Near live 10 kV lines, the cast housing of a robot arm's base joint needs an insulating cover in two halves; this is the right one. Heights count from the joint's lower face. The housing is 154 mm across and its lid ends at 183 mm. A side port 150 mm across leaves it at 84 mm, with its face 111 mm from the axis. Below, the housing turns on a foot 150 mm across, whose flange starts 41 mm down and is held by four M8 cap screws on a 170 mm circle, their heads 8 mm high. The next joint's cover, of 162.2 mm bore, turns round the port's end and laps it. On the right, the casting has 9 mm countersinks at 64 and 135 mm. No hole may lead through to metal, rain must stay out, and service must be able to open the cover. Yearly need: 100.

PA12 insulates, and sintering it needs no mould, which 100 halves a year would hardly repay. Lugs and inner cones lie along a mould's draw, so only the small number speaks against one. Paint seals the sintered pores.

The wall is 2.4 mm. A skirt runs 26 mm below the joint's face, which covers the gap and still clears the foot's flange by 15 mm and the screw heads on it by 7 mm. Over the port the cover is 159.2 mm across, so the next cover turns with 1.5 mm of play, and it runs 6 mm past the port's face.

Two cones inside sit in the casting's countersinks and locate the half without a screw through the wall. At the seam the halves lap by 8 mm. This half has the outer lip, 1.05 mm thick, over a 0.3 mm bed of silicone. Three lugs outside the wall, 10 mm thick here, hold M3 nylon nuts in pockets, so even the fasteners don't conduct.

To open the cover, service first takes off the next joint's cover, which laps this one's port end by 32 mm, and then undoes the three screws. Silicone that cures on both lips, each 1.05 mm thick, could tear one of them. Yet the screws pull along the lap and don't squeeze the bed, so it must cling to both lips to keep rain out. The bed is therefore a non-curing silicone compound, as is used on insulators: the halves part by hand, and both lips get a fresh bed before closing.

The part in build123d (millimetres):

```python
"""Base cover right."""

import math
from dataclasses import dataclass
from build123d import *

SLEEVE_WALL, SLEEVE_PLAY, SLEEVE_LAP = 3, 0.25, 32
COVER_WALL, STUB_GAP, COVER_PLAY = 2.4, 2.2, 1.5  # a cover's wall, its gap round a side port, and the gap between two covers that turn in each other
STUB_LAP, SKIRT_LAP = 6, 26  # how far the inner and the outer cover run past a joint's face: together the creepage from outside to metal
SKIRT_GAP = STUB_GAP + COVER_WALL + COVER_PLAY
NECK = SKIRT_GAP + COVER_WALL + COVER_PLAY + SKIRT_LAP  # of a side port that carries the next joint, beyond its own radius
SEAM_LAP = 8
SEAM_BED = 0.3
COVER_SEAT, COVER_SEAT_HOLE = 9, 3  # the countersinks in a casting that locate its cover
LUG_R, LUG_OUT, LUG_T, LUG_NUT = 4.5, 4.2, (3, 10), (5.8, 4.5)  # the lugs outside a cover's wall: left and right thickness, the nut's pocket
CAST_WALL = 5
GRIP_FLATS, GRIP_WIDTH = 20, 149.8  # length and width of the flats by which the largest housing is held
END_WALL = 12.5
BOARD_GAP = 25


@dataclass(frozen=True)
class Size:
    """One size of joint module. z runs from the face that mates with its output toward the lid, x toward the side port."""

    name: str
    r: float  # of the side port and the seal
    port_z: float
    port_x: float
    spigot_r: float
    spigot_h: float
    shoulder: float
    recess: float
    screw: int
    lengths: tuple  # of the gear, output and radial screws
    gear: int  # catalogue size of the strain-wave gear
    gear_r: float
    gear_h: float
    gear_pcr: float
    ring_r: float
    ring_out: float
    ring_pcr: float
    flex_r: float
    cam_h: float
    disc: float
    flange: float
    web: float
    stator_r: float
    stator_h: float
    rotor_r: float
    rotor_bore: float
    seal: float  # bore of the O-ring
    lid_h: float
    motor: tuple  # N m, rated and peak
    torque: tuple  # N m at the joint: the gear's highest average and its repeated peak
    clutch: float  # N of the clutch's spring; the star slips at 1 N m for each 100 N
    speed: float
    lead: float  # across the motor's three wires
    grams: tuple  # flexspline with bearing ring, rigid ring, wave generator, stator, rotor

    barrel_r = property(lambda s: s.r + 2)
    bore_r = property(lambda s: s.gear_r + 0.5)
    room_r = property(lambda s: min(s.barrel_r - CAST_WALL, GRIP_WIDTH / 2 - 3.4))
    gear_z = property(lambda s: s.shoulder + s.gear_h)
    can_z = property(lambda s: s.gear_z + s.disc)
    can_r = property(lambda s: s.stator_r + 3)
    web_z = property(lambda s: s.can_z + s.flange)
    stator_z = property(lambda s: s.can_z + 3)
    wall_z = property(lambda s: s.stator_z + s.stator_h + 2)
    back_z = property(lambda s: s.wall_z + END_WALL)
    board_z = property(lambda s: s.back_z + BOARD_GAP)
    winding_r = property(lambda s: (s.rotor_r + s.stator_r) / 2)
    end_z = property(lambda s: s.port_z + s.r + 4)
    top_z = property(lambda s: s.end_z + s.lid_h)


LARGE = Size("Large", r=75, port_z=84, port_x=75 + NECK, spigot_r=67, spigot_h=14, shoulder=6, recess=5, screw=5, lengths=(50, 25, 16),
             gear=32, gear_r=71, gear_h=42, gear_pcr=66, ring_r=55, ring_out=14, ring_pcr=50, flex_r=40, cam_h=14, disc=5, flange=6, web=10,
             stator_r=52, stator_h=46, rotor_r=31, rotor_bore=40, seal=116, lid_h=20, motor=(4.5, 9), torque=(281, 433), clutch=490, speed=120, lead=4.5, grams=(1500, 1150, 450, 1150, 350))
COLLAR = 6
UP = (0, 0, 1)
CLEAR = {2.5: 2.9, 3: 3.4, 4: 4.5, 5: 5.5, 6: 6.6, 8: 9, 10: 11, 12: 13.5, 16: 17.5}


@dataclass(frozen=True)
class Bore:
    """A drilled hole from a point along a way. tap: its thread, for the length `thread`; sink: a countersink's diameter; seat: a counterbore's diameter and depth."""

    at: tuple
    along: tuple
    d: float
    depth: float
    through: bool = True
    tap: float = 0
    thread: float = 0
    pitch: float = 0
    sink: float = 0
    seat: tuple = ()
    reamed: bool = False


def clear(m, at, along, depth, **more):
    return Bore(at, along, CLEAR[m], depth, **more)


def polar(r, angle, *rest):
    return (r * math.cos(math.radians(angle)), r * math.sin(math.radians(angle)), *rest)


def broken(profile):
    """The profile with each corner (r, z, c) chamfered by c."""
    points = []
    for k, corner in enumerate(profile):
        here = Vector(*corner[:2])
        ends = [profile[k - 1], profile[(k + 1) % len(profile)]] if len(corner) > 2 else []
        points += [tuple(here + (Vector(*end[:2]) - here).normalized() * corner[2])[:2] for end in ends] or [corner]
    return points


def shape(points, plane=Plane.XY):
    """A sketch through points; a corner (x, y, r) is rounded."""
    with BuildSketch(plane) as outline:
        flat = [p[:2] for p in points]
        turn = sum(a[0] * b[1] - a[1] * b[0] for a, b in zip(flat, flat[1:] + flat[:1]))
        Polygon(*(flat if turn > 0 else flat[::-1]), align=None)
        for x, y, radius in (p for p in points if len(p) > 2):
            fillet(outline.vertices().sort_by_distance((x, y, 0))[0], radius)
    return outline.sketch


def turn(profile, mode=Mode.ADD, at=Location()):
    """Revolves a chamfered (r, z) profile about the z axis of `at`."""
    revolve(shape(broken(profile), Plane(at * Plane.XZ.location)), Axis.Z.located(at), mode=mode)


def sweep_round(profile, mode=Mode.ADD, at=Location()):
    """Revolves an (r, z) profile with rounded corners."""
    revolve(shape(profile, Plane(at * Plane.XZ.location)), Axis.Z.located(at), mode=mode)


def drill(bores):
    """Cuts the holes; threads stand at their major diameter."""
    tools = []
    for b in bores:
        r, mouth = b.d / 2, (b.tap or b.d) / 2
        if b.sink:
            entry = [(b.sink / 2, -0.5), (b.sink / 2, 0), (mouth, b.sink / 2 - mouth)]
        elif b.seat:
            entry = [(b.seat[0] / 2, -0.5), (b.seat[0] / 2, b.seat[1]), (mouth, b.seat[1])]
        else:
            entry = [(mouth, -0.5)]
        if b.through:
            end = [(mouth, b.depth + 0.5), (0, b.depth + 0.5)]
        else:
            end = [(mouth, b.thread), (r, b.thread)] * bool(b.tap) + [(r, b.depth), (0, b.depth + 0.6 * r)]
        section = Face(Wire.make_polygon([(x, 0, z) for x, z in [(0, -0.5), *entry, *end]]))
        tools.append(Plane(b.at, z_dir=b.along).location * Solid.revolve(section, 360, Axis.Z))
    add(tools, mode=Mode.SUBTRACT)


def port(s, z=None, x=None):
    """Where a module's side port mates: z points out of the port, x toward the lid."""
    return Plane((x or s.port_x, 0, z or s.port_z), x_dir=UP, z_dir=(1, 0, 0)).location


def cover_points(s):
    return (s.web_z + s.web / 2, s.end_z - GRIP_FLATS - 8)


def crowned(r, start, end, edge, crown=0):
    """The profile of a barrel with a rounded, slightly pointed end."""
    return [(0, start), (r, start), (r, end - math.copysign(crown, end), edge), (0, end)]


def sleeve_r(tube_d):
    return tube_d / 2 + SLEEVE_PLAY + SLEEVE_WALL


def open_end(grow):
    """What hollows a cover runs out past its end."""
    return 1 if grow < COVER_WALL else 0


def stub_profile(r, face, grow, tube_d, show):
    """The cover over a side port, from the barrel's axis: it runs on over the next joint's flat ring, or over a link's sleeve."""
    r += STUB_GAP + grow
    if not tube_d:
        return [(0, -face), (r, -face), (r, STUB_LAP + open_end(grow)), (0, STUB_LAP + open_end(grow))]
    over, end = sleeve_r(tube_d) + 0.3 + grow, show + SLEEVE_LAP + open_end(grow)
    taper = [(r, 6, 20), (over, show + 6, 20)] if show > COLLAR else [(r, show), (over, show + 16)]
    return [(0, -face), (r, -face), *taper, (over, end), (0, end)]


def cover_lugs(r, start, end, crown):
    """Place (x, z) and inward direction of the lugs: two on the back of a barrel of radius r, one on its crown toward the side port."""
    return [((-r - LUG_OUT, start), 0), ((-r - LUG_OUT, end), 0), ((r - 5, crown), math.copysign(120, -crown))]


def lug_holes(lugs):
    return [clear(3, (x, SEAM_LAP / 2 + LUG_T[0], z), (0, -1, 0), sum(LUG_T)) for (x, z), _ in lugs]


def half_cover(barrel, stub, at, r, heights, lugs, side):
    """barrel and stub give the profiles for a growth of the wall; the cones stand at `heights` on the radius r. The left half's lip lies inside the right's."""
    def form(grow):
        with BuildPart() as solid:
            sweep_round(barrel(grow))
            sweep_round(stub(grow), at=at)
        return solid.part

    with BuildPart() as rebate:
        Box(600, SEAM_LAP, 600)
        add(form((COVER_WALL - side * SEAM_BED) / 2), mode=Mode.SUBTRACT if side > 0 else Mode.INTERSECT)
    seam, boss, tip = Plane.XZ.offset(-SEAM_LAP / 2), barrel(0)[1][0] - r + 1, COVER_SEAT_HOLE / 2 + 0.5
    with BuildPart() as half:
        add(form(COVER_WALL))
        with BuildSketch(seam):
            for centre, inward in lugs:
                with Locations(Vector(centre) + Vector(polar(LUG_R, inward))):
                    SlotCenterToCenter(2 * LUG_R, 2 * LUG_R, rotation=inward)
        extrude(amount=-side * LUG_T[side < 0])
        add(form(0), mode=Mode.SUBTRACT)
        split(bisect_by=Plane((0, -side * SEAM_LAP / 2, 0), z_dir=(0, side, 0)))
        add(rebate.part, mode=Mode.SUBTRACT)
        for z in heights:
            turn([(0, tip - COVER_SEAT / 2), (tip, tip - COVER_SEAT / 2), (COVER_SEAT / 2, 0), (COVER_SEAT / 2, boss), (0, boss)], at=Plane((0, side * r, z), z_dir=(0, side, 0)).location)
        drill(lug_holes(lugs))
        if side < 0:
            with BuildSketch(seam.offset(LUG_T[1])), Locations(*(centre for centre, _ in lugs)):
                RegularPolygon(LUG_NUT[0] / 2, 6, major_radius=False, rotation=30)
            extrude(amount=-LUG_NUT[1], mode=Mode.SUBTRACT)
    return half.part


def joint_lugs(s):
    return cover_lugs(s.r + SKIRT_GAP + COVER_WALL, 10, s.end_z, s.top_z + 6)


s = LARGE
side = -1
tube_d = 0
show = COLLAR

def barrel(grow):
    return crowned(s.r + SKIRT_GAP + grow, -SKIRT_LAP - open_end(grow), s.top_z + 4 + grow, 12 + grow, 3)

result = half_cover(barrel, lambda grow: stub_profile(s.r, s.port_x, grow, tube_d, show), port(s), s.barrel_r, cover_points(s), joint_lugs(s), side)
```
